- Carries the avionics of a spraying drone under its nose cover.
- Stands on four posts, 6.6 mm across at the top, with pilot holes for 2.9 mm tapping screws. Datum is the middle of the posts: they are at x ±88, y ±46.
- Units held by foam tape, as centre and footprint: flight controller (0, −18), 64 × 54; power module (68, −8), 44 × 56; signal hub (−68, −20), 46 × 36; receiver (−62, 26), 44 × 30; antenna mast (0, 32), 26 mm round. Together 270 g.
- Room: 220 mm between the side walls; y from −63, where cables rise, to +56. The floor is 12 mm below the post tops.
- 5 g jolts and constant rotor vibration. Sheltered, but damp.
- 500 a year.

Everything sits on one level and is taped down, so a flat plate is enough: 5052 sheet, 1.5 mm thick, laser-cut without a bend and anodised against the damp. At 500 a year a cutting file is all the tooling it needs.

The plate measures 200 × 108 mm. The units reach x = ±91 and y from −45 to +45, so all of them lie within its outline, and it stays 10 mm clear of each side wall. Its front edge at y = −54 leaves 9 mm to the rising cables.

Four 3.4 mm holes give the 2.9 mm screws 0.25 mm of play all round, which takes up the spread of moulded posts. Corners have an 8 mm radius. Four slots, 26 × 7 mm, stand at x ±34, y ±20.

The load is small: 0.27 kg at 5 g is 13 N over four screws. The plate itself weighs about 84 g.

CAD program (CadQuery, mm):

```python
"""Deck."""

import cadquery as cq

CORNERS = [(-1, -1), (1, -1), (-1, 1), (1, 1)]  # front left, front right, rear left, rear right
DECK_T = 1.5
DECK_SIZE = (200, 108)
DECK_SCREWS = (88, 46)


def four(x, y):
    return [(sx * x, sy * y) for sx, sy in CORNERS]


def make_deck():
    return (
        cq.Workplane("XY")
        .box(*DECK_SIZE, DECK_T, centered=(True, True, False))
        .edges("|Z")
        .fillet(8)
        .faces(">Z")
        .workplane(origin=(0, 0, 0))
        .pushPoints(four(*DECK_SCREWS))
        .hole(2 * 1.7)
        .faces(">Z")
        .workplane(origin=(0, 0, 0))
        .pushPoints(four(34, 20))
        .slot2D(26, 7, 90)
        .cutThruAll()
    )


result = make_deck()
```
